A landing leg of a heavy drone must be joined to the underside of a flat 3 mm plate. There are four legs on each aircraft, so 800 joints a year.

The datum is the point where the leg's axis meets the plate's underside; x points outwards. The leg is a 20 mm tube that leans outwards by 21.5°. Its top end lies 15 mm from the datum along the axis. A 4 mm cross bolt, level and square to the lean, passes through it at 45 mm.

M4 screws come down through the plate at (-35, ±5) and (-4, ±7.5). They reach 7 mm below it. The plate's edge runs slantwise across the joint: it passes x = 10 in the middle, and x = 3 and x = 18 at 13 mm to either side, mirrored from leg to leg.

The worst landing pushes up with 1.1 kN and bends the joint by up to 120 N m in the plane of the lean, either way. Legs are replaced after bad landings. Mud and rain are normal.

Bending decides the shape. If the heel is pulled down, the part tips about the plate's edge, at x = 10 in the middle. The heel screws are 45 mm from there, and the pair takes about 2.4 kN, or 137 MPa in each M4. Bent the other way, the part tips about its heel. The screws at x = -4 are 38 mm from there, and that pair takes about 3.1 kN, or 174 MPa in each. That is the worst case, and still far below the 450 MPa at which a stainless A2-70 screw yields. So the flange reaches inwards to x = -42, 8 mm thick, and grows into the boss below.

The bore is 20.2 mm, so a bent leg can be exchanged, and it holds 43 mm of the tube. Its closed end sets the leg's height. The boss is 26 mm square with 9 mm corners, which leaves 2.9 mm of wall at the thinnest. The cross bolt keeps the leg in.

It is milled from 6061-T6 and anodised. The whole side profile is cut in one setting at a constant 26 mm width; boss and bore follow on an angle plate at 21.5°.

The part in CadQuery (millimetres):

```python
"""Leg socket."""

from math import cos, radians, sin
import cadquery as cq

PITCH = {3: 0.5, 4: 0.7, 5: 0.8}
LEG_D = 20
LEG_LEAN = 21.5
LEG_FROM = 15
TUBE_PLAY = 0.2
SOCKET_W, SOCKET_CORNER, SOCKET_WAIST, SOCKET_END, SOCKET_BOLT, SOCKET_FLANGE, SOCKET_HEEL = 26, 9, 32, 58, 45, 8, -42
SOCKET_SCREWS, SOCKET_THREAD = [(x, side * y) for x, y in ((-35, 5), (-4, 7.5)) for side in (-1, 1)], 8


def polar(r, angle, across=0):
    a = radians(angle)
    return r * cos(a) - across * sin(a), r * sin(a) + across * cos(a)


def tapped(body, places, d, depth):
    """A blind thread, with its core hole two pitches deeper."""
    top = cq.Workplane("XY").pushPoints(places)
    thread = top.circle(d / 2).extrude(-depth)
    core = top.circle((d - PITCH[d]) / 2).extrude(-(depth + 2 * PITCH[d]))
    return body.cut(thread).cut(core)


LEAN = cq.Plane(
    origin=(0, 0, 0),
    xDir=(cos(radians(LEG_LEAN)), 0, sin(radians(LEG_LEAN))),
    normal=(-sin(radians(LEG_LEAN)), 0, cos(radians(LEG_LEAN))),
)


def on_leg(down, out):
    """(x, z) of a point so far down the leg's axis from the datum, and so far out from that axis."""
    return polar(down, LEG_LEAN - 90, out)


def socket_side():
    w = SOCKET_W / 2
    flange_root = (SOCKET_HEEL + 14, -SOCKET_FLANGE)
    leg_root = on_leg(SOCKET_WAIST - 8, -w)
    return (
        cq.Workplane("XZ")
        .polyline([(SOCKET_HEEL, 0), (SOCKET_HEEL, -SOCKET_FLANGE), flange_root, leg_root,
                   on_leg(SOCKET_END, -w), on_leg(SOCKET_END, w), (w / cos(radians(LEG_LEAN)), 0)])
        .close()
        .extrude(w, both=True)
        .edges(cq.selectors.NearestToPointSelector((flange_root[0], 0, flange_root[1])))
        .fillet(6)
        .edges(cq.selectors.NearestToPointSelector((leg_root[0], 0, leg_root[1])))
        .fillet(6)
    )


def socket_boss():
    return cq.Sketch().rect(SOCKET_W, SOCKET_W).vertices().fillet(SOCKET_CORNER)


waist = cq.Workplane(LEAN).workplane(offset=-SOCKET_WAIST)
around_boss = (
    waist.rect(SOCKET_W + 4, SOCKET_W + 4).extrude(-SOCKET_END)
    .cut(waist.placeSketch(socket_boss()).extrude(-SOCKET_END))
)
bore = (
    cq.Workplane(LEAN).workplane(offset=-LEG_FROM)
    .circle((LEG_D + TUBE_PLAY) / 2).extrude(-SOCKET_END)
)
bolt_x, bolt_z = on_leg(SOCKET_BOLT, 0)
bolt = cq.Workplane("XZ", origin=(bolt_x, 0, bolt_z)).circle(4.1 / 2).extrude(SOCKET_W, both=True)

socket = socket_side().cut(around_boss).cut(bore).cut(bolt)
socket = tapped(socket, SOCKET_SCREWS, 4, SOCKET_THREAD)

result = socket
```
